- Lid for a service opening above a small servo motor in a welding robot's forearm.
- The opening is 40 x 54 mm, in a flat machined face. Take its centre as datum.
- Round the opening runs a land 13 mm wide, its outer corners rounded to 5 mm, which then drops away. Loose cables sweep over this place, so nothing may overhang.
- Four M3 threads, 6.5 mm deep, lie at ±26 mm along the short side and ±33 mm along the long side.
- It must keep spatter and grinding dust off the motor, and survive a dropped spanner.
- It rides on the forearm, about 280 mm ahead of the elbow's axis, where mass counts.
- Fitters take it off and put it back. 1,200 a year.

The land sets the plan: 66 x 80 mm covers it fully and leaves no overhang to catch a cable. The corners are rounded to 5 mm for the same reason.

What remains to choose is the sheet. Aluminium 5052-H32 at 3 mm weighs about 40 g, a third of the same lid in steel, and is stiff enough over a 40 mm opening to take a knock. It lies flat on the land under four screws, so no rim or bend is needed to keep spatter out.

The 3.4 mm holes sit 7 mm from the edges. An M3 x 8 screw then has 5 mm of thread, inside the 6.5 mm available.

Laser cutting suits a plain blank like this at 1,200 a year and needs no tool. The lid is tumbled, so that fitters don't cut their hands on it, and painted.

The part in CadQuery (millimetres):

```python
"""Hood lid. The centre of the opening is at x = 281, y = -48, with its short side along x; the lid's underside is at z = 0."""

import cadquery as cq

SHEET = 3
HOOD_LID = (248, 314, -88, -8)
CORNER_RADIUS = 5
HOOD_LID_SCREWS = [(u, v) for u in (255, 307) for v in (-81, -15)]
M3_CLEAR = 3.4

u0, u1, v0, v1 = HOOD_LID

cover = (
    cq.Workplane("XY")
    .center((u0 + u1) / 2, (v0 + v1) / 2)
    .rect(u1 - u0, v1 - v0)
    .extrude(SHEET)
    .edges("|Z")
    .fillet(CORNER_RADIUS)
)

# A flat blank with groups of holes (diameter, points).
screw_holes = cq.Workplane("XY").pushPoints(HOOD_LID_SCREWS).circle(M3_CLEAR / 2).extrude(SHEET)

result = cover.cut(screw_holes)
```
